- Job: front cover of a reception robot's base. Visible, painted, no screw heads in sight.
- Datum: floor, midway between the drive wheels; x left, y rearward, z up.
- Held by four upright steel legs, with screw axes along y at z 100.4. Leg faces: y −228 at x ±92, y −140 at x ±202.
- Rear cover: meets this part on both sides along a line from y −80, z 25 to y 12, z 199.
- Bumper: passes below, upper lip at z 61, and moves 8 mm rearward. Its two ends stop at y −138, and pass outside this part's sides when pushed.
- Scanner at x 0, y −185: its beam fills z 181 to 195 and needs 240° clear. A separate liner forms the slot's floor, which rises from z 160 at its outer edge to z 168 farther in.
- Flat 2 mm window, back at y −247: 98 wide at z 163, 72 wide at z 125. A range sensor looks through it.
- Load: 20 N push, knocks from shoes.
- Indoors, wiped daily. 1,000 a year.

The curved skin, window seat and hidden fixings suit one ABS moulding, pulled forward out of the mould. The wall is 3.2 mm, and 2.5 mm in the flare over the bumper.

Four bosses reach back from the skin to the steel legs. Each has a 3.4 mm pilot hole, so the screws enter from behind and none shows.

The window lies in a scooped recess with 1 mm of play round its edge. The opening is 6 mm smaller than the pane all round, which leaves a land for bonding.

The upper edge follows the slot at z 160, but rises to a brow at z 169 over the window. That closes the recess above the pane and still leaves 12 mm under the scanner's beam.

Across the front, the lower edge flares out over the bumper. The ends follow the slanted line of the rear cover with a 0.7 mm seam.

These ends hang free for about 130 mm, since the outer bosses meet the skin at y −172. With a plain wall, a 20 N push beside the seam bends them in by up to 20 mm (20 × 130³ / (3 × 2300 × 326), for ABS and a wall 115 mm high on average), and by as much again where the wall turns between the two bosses, 135 mm apart. That is too much, so each side has three level ribs inside, at z 85, 115 and 140, 12 mm deep, from the inner boss to the seam. From y −142 rearward, the lowest stays outside x ±216, clear of the outer leg. That leaves it only 2 mm deep beside the leg, but the other two pass above at full depth.

The ribs make the wall about ten times as stiff (3370 mm⁴ in place of 326). That leaves about 2 mm of bending and 2 mm from the turn, 4 mm in all, and the ribs still clear the drive wheels by 5 mm. They are 2.2 mm thick at the outer boss and thin to between 1.1 and 1.5 mm at the seam, which gives them 0.3° of draft along the pull.

The model, in CadQuery:

```python
"""Base front."""

import math
import cadquery as cq

WALL = 3.0
SEAM = 0.8
DRAFT = math.tan(math.radians(0.6))  # on edges that run along a mould's pull
MID = 10  # y of the base's widest line
BASE = [(10, 257, 271, 278, 2.38, 2.8), (210, 245.5, 248, 272, 2.38, 2.8)]
SKIRT_LOW = 25
SLOT_LOW = 160
SLANT = ((-80, 25), (12, 199))  # y, z: the seam between the front and the rear cover of the base
BUMPER_END = ((-137, 20), (-137, 46), (-160, 62))  # y, z
BASE_WINDOW = ((49, 163), (36, 125))  # half width and z of its upper and lower edge
BASE_WINDOW_Y = -247
PLATE = 6.35
CHASSIS_Z = 68
CHASSIS_TOP = CHASSIS_Z + PLATE
ANGLE_HOLE = 26
COVER_FIX = [(s * x, y) for x, y in ((92, -228), (202, -140)) for s in (1, -1)]
BOSS_D, PILOT_D = 8.2, 3.4
RIB_DEEP, RIB_Z = 12, (85, 115, 140)  # inside the two ends
LEG_EDGE = (216, -142)  # x, y: the lowest rib keeps clear of the outer steel leg


def steps(a, b, count):
    return [a + (b - a) * k / count for k in range(count + 1)]


def ease(turn, none, full):
    t = min(1, max(0, (abs(turn) - none) / (full - none)))
    return t * t * (3 - 2 * t)


def both(points):
    """A right half, and back along its mirror image."""
    return [*points, *((-x, v) for x, v in reversed(points))]


def unit(turn, n):
    """Across and forward on a unit oval of fullness n, at a bearing from the front."""
    s, c = math.sin(math.radians(turn)), math.cos(math.radians(turn))
    r = (abs(s) ** n + abs(c) ** n) ** (-1 / n)
    return r * s, r * c


def base(z, turn):
    """The base's outline as a function of z and bearing, with 1 degree of draft towards the front."""
    low, high = BASE
    t = (z - low[0]) / (high[0] - low[0])
    half, front, rear, n_front, n_rear = (a + (b - a) * t for a, b in zip(low[1:], high[1:]))
    ahead = math.cos(math.radians(turn)) > 0
    u, v = unit(turn, n_front if ahead else n_rear)
    y = v * (front + MID if ahead else rear - MID)
    return cq.Vector(u * (half - y * math.tan(math.radians(1))), MID - y, z)


def inset(shape, z, turn, d):
    """The point of a surface, moved d into it and kept at its height."""
    p, run = shape(z, turn), shape(z, turn + 1) - shape(z, turn - 1)
    out = cq.Vector(run.y, -run.x, 0).normalized()
    slope = (shape(z + 1, turn) - shape(z - 1, turn)).dot(out) / 2
    return p - out * ((d(z, turn) if callable(d) else d) * math.hypot(1, slope))


def hoop(points):
    """A spline closed by its chord."""
    curve = cq.Edge.makeSpline(points, parameters=[float(k) for k in range(len(points))])
    return cq.Wire.assembleEdges([curve, cq.Edge.makeLine(points[-1], points[0])])


def skin(shape, levels, turns, d=0.0):
    """The solid under a surface, d below it, between two bearings (closed by a chord)."""
    return cq.Solid.makeLoft([hoop([inset(shape, z, t, d) for t in turns]) for z in levels], True)


def grown(points, by):
    """A closed line of points, moved to its left."""
    out = []
    for k, (u, v) in enumerate(points):
        a, b = points[k - 1], points[(k + 1) % len(points)]
        way = cq.Vector(u - a[0], v - a[1], 0).normalized() + cq.Vector(b[0] - u, b[1] - v, 0).normalized()
        g = by * (2 / way.Length if way.Length > 1.01 else 1)
        way = way.normalized()
        out.append((u - way.y * g, v + way.x * g))
    return out


def rim(points, r, y):
    """A closed outline (x, z) with round corners, on a wall at y."""
    wire = cq.Wire.makePolygon([cq.Vector(u, v, 0) for u, v in points], close=True)
    return wire.fillet2D(r, wire.Vertices()).moved(cq.Location((0, y, 0), (1, 0, 0), 90))


def across(points):
    """An outline (y, z), extruded over the whole width."""
    return cq.Workplane("YZ").polyline(points).close().extrude(300, both=True)


FRONT = steps(-96, 96, 40)


def base_window_edge(g):
    (a, top), (b, low) = BASE_WINDOW
    return grown([(-a, top), (a, top), (b, low), (-b, low)], g)


def base_front_form(d):
    (a, top), (b, low) = BASE_WINDOW
    mouth = grown([(-a - 26, top + 2), (a + 26, top + 2), (b + 10, low - 10), (-b - 10, low - 10)], d * 0.9)
    recess = cq.Solid.makeLoft(
        [
            rim(base_window_edge(1 + d * 0.6), 7 + d / 2, BASE_WINDOW_Y + d),
            rim(mouth, 8 + d / 2, BASE_WINDOW_Y - 16 + d),
        ],
        True,
    )
    lip = BUMPER_END[2][1]

    def depth(z, t):
        """A flare over the bumper, a bevel under the slot."""
        return d * 1.08 - 5 * ease(t, 59, 53) * (z == lip - 2) + 4 * ease(t, 15, 25) * (z > SLOT_LOW)

    levels = (2 - d, lip - 2, lip + 5, SLOT_LOW - 6, SLOT_LOW + 1, 215 + d)
    return skin(base, levels, FRONT, depth).cut(recess)


def bumper_room():
    y, z = BUMPER_END[2]
    return across([(-330, 0), (BUMPER_END[0][0], 0), *BUMPER_END[1:], (-330, z + DRAFT * (y + 330))])


def over_base_front():
    """The lidar's slot, with a brow over the window."""
    slot = across([(-14, 220), (-14, SLANT[1][1]), *((y, SLOT_LOW + DRAFT * (y + 130)) for y in (-48, -330)), (-330, 220)])
    brow = (
        cq.Workplane("XZ", origin=(0, -200, 0))
        .polyline(both([(79, SLOT_LOW - 2), (62, 169)]))
        .close()
        .extrude(140)
    )
    return slot.cut(brow)


def end_ribs():
    """Level ribs inside both ends, from the inner boss to the seam. They thin inward and rearward, so that they leave the mould."""
    core = cq.Workplane(obj=skin(base, (60, 170), FRONT, WALL * 1.08 + RIB_DEEP))
    inner, (leg_x, leg_y), ribs = COVER_FIX[0][0], LEG_EDGE, []
    bound = [(inner, -330), (inner + 2, leg_y), (leg_x, leg_y), (leg_x + 2, 60)]
    thin, thick = 0.35, 0.35 + 110 * DRAFT  # half the thickness at the wedge's two edges
    for z in RIB_Z:
        wedge = (
            cq.Workplane("YZ", origin=(-175, 0, 0))
            .polyline([(-300, z - thick), (-190, z - thin), (-190, z + thin), (-300, z + thick)])
            .close()
            .extrude(305)
            .rotate((0, 0, 0), (0, 0, 1), 55)
        )
        clear = cq.Workplane("XY").polyline(both(bound if z == RIB_Z[0] else bound[:2])).close().extrude(200)
        rib = wedge.cut(core).cut(clear)
        ribs += [rib, rib.mirror("YZ")]
    return ribs


# The room inside, less the screw bosses and ribs
form = base_front_form(WALL)
room = cq.Workplane(obj=form)
forward = cq.Vector(0, -1, 0)
pilots = []
for x, y in COVER_FIX:
    at = cq.Vector(x, y, CHASSIS_TOP + ANGLE_HOLE)
    reach = cq.Edge.makeLine(at, at + forward * 120).intersect(form).Edges()[0].Length()
    length = reach + 14
    room = room.cut(cq.Workplane(obj=cq.Solid.makeCone(BOSS_D / 2, BOSS_D / 2 + length * DRAFT, length, at, forward)))
    deep = min(reach - 1, 38) + 1
    pilots.append(cq.Solid.makeCone(PILOT_D / 2, PILOT_D / 2 - deep * DRAFT, deep, at - forward, forward))
for rib in end_ribs():
    room = room.cut(rib)

part = (
    cq.Workplane(obj=base_front_form(0))
    .intersect(across([(-330, SKIRT_LOW), *((y - SEAM, z) for y, z in SLANT), (-330, SLANT[1][1])]))
    .cut(over_base_front())
    .cut(bumper_room())
    .cut(room)
)
for pilot in pilots:
    part = part.cut(cq.Workplane(obj=pilot))

window = cq.Solid.extrudeLinear(rim(base_window_edge(-6), 3, BASE_WINDOW_Y - 1), [], cq.Vector(0, 6, 0))
result = part.cut(cq.Workplane(obj=window))
```
